The operator guides a hanging slab lifter by a crosswise handle bar. Two stays carry the bar; this is the right one, and it must pull out for transport.

Distances run back from the bar's axis.
- Bar: 22 mm round tube, its axis level with the stay's top.
- Socket on the lifter: 31 × 21 mm inside, 31 mm across. Its mouth is 229 mm back and it is 196 mm long.
- A clamp knob enters the socket from the inboard side, at half its height and 247 mm back, with a 4 mm pilot on its M8 screw. The stay must not slip out while the knob is tight.
- Load: 630 N from the bar, up or down, when an operator leans on the bar's right end.
- Rain and stone sludge.
- 150 a year.

The socket takes 30 × 20 mm box section with 1 mm of play, so ordinary stock slides in without machining. At the socket's mouth 630 N bends it with 144 N m. With a 2 mm wall the section modulus is about 1,020 mm³, which gives 141 N/mm², well below the 235 of S235.

The stay is sawn to 402 mm. It runs 158 mm into the socket, which keeps the bar steady in spite of the play, and ends 15 mm in front of the bar's axis.

A half-round notch of 11 mm radius in the top makes a saddle for the bar. It locates the bar for welding and gives a longer seam than a bar laid on a flat. The notch costs no strength that matters, because the bending is nil there.

A 4.5 mm hole in the inboard wall takes the knob's pilot, so the stay is held by shape as well as by clamping.

The model, in FreeCAD:

```python
"""Right stay. y = 0 is the bar's axis, and z = 0 the stay's mid-height, 10 below that axis.

The constants that end in _Y count from the lifter's middle, with the bar at -587.
"""

import FreeCAD as App
import Part
from FreeCAD import Vector

RIGHT = Vector(1, 0, 0)
STAY_W = 30
STAY_H = 20
STAY_WALL = 2
STAY_Y = (-602, -200)
STAY_KNOB_Y = -340
BAR_Y = -587
BAR_D = 22
STAY_INDEX = 4.5  # hole for the knob's pilot


def rounded_bar(w, h, r, length):
    """A bar along y from y = 0, centred on the y axis, with its long edges rounded."""
    bar = Part.makeBox(w, length, h, Vector(-w / 2, 0, -h / 2))
    long_edges = [e for e in bar.Edges if e.BoundBox.YLength > length / 2]
    return bar.makeFillet(r, long_edges)


def hollow_section(w, h, wall, length):
    """Cold-formed box section to EN 10219, with corners of twice its wall."""
    outer = rounded_bar(w, h, 2 * wall, length)
    inner = rounded_bar(w - 2 * wall, h - 2 * wall, wall, length)
    return outer.cut(inner)


inboard = -1

part = hollow_section(STAY_W, STAY_H, STAY_WALL, STAY_Y[1] - STAY_Y[0])
part.translate(Vector(0, STAY_Y[0] - BAR_Y, 0))

bar_hole = Part.makeCylinder(BAR_D / 2, 2 * STAY_W, Vector(-STAY_W, 0, STAY_H / 2), RIGHT)
index_hole = Part.makeCylinder(
    STAY_INDEX / 2,
    STAY_WALL,
    Vector(inboard * STAY_W / 2, STAY_KNOB_Y - BAR_Y, 0),
    Vector(-inboard, 0, 0),
)
part = part.cut(bar_hole).cut(index_hole)

result = part
Part.show(result)
```
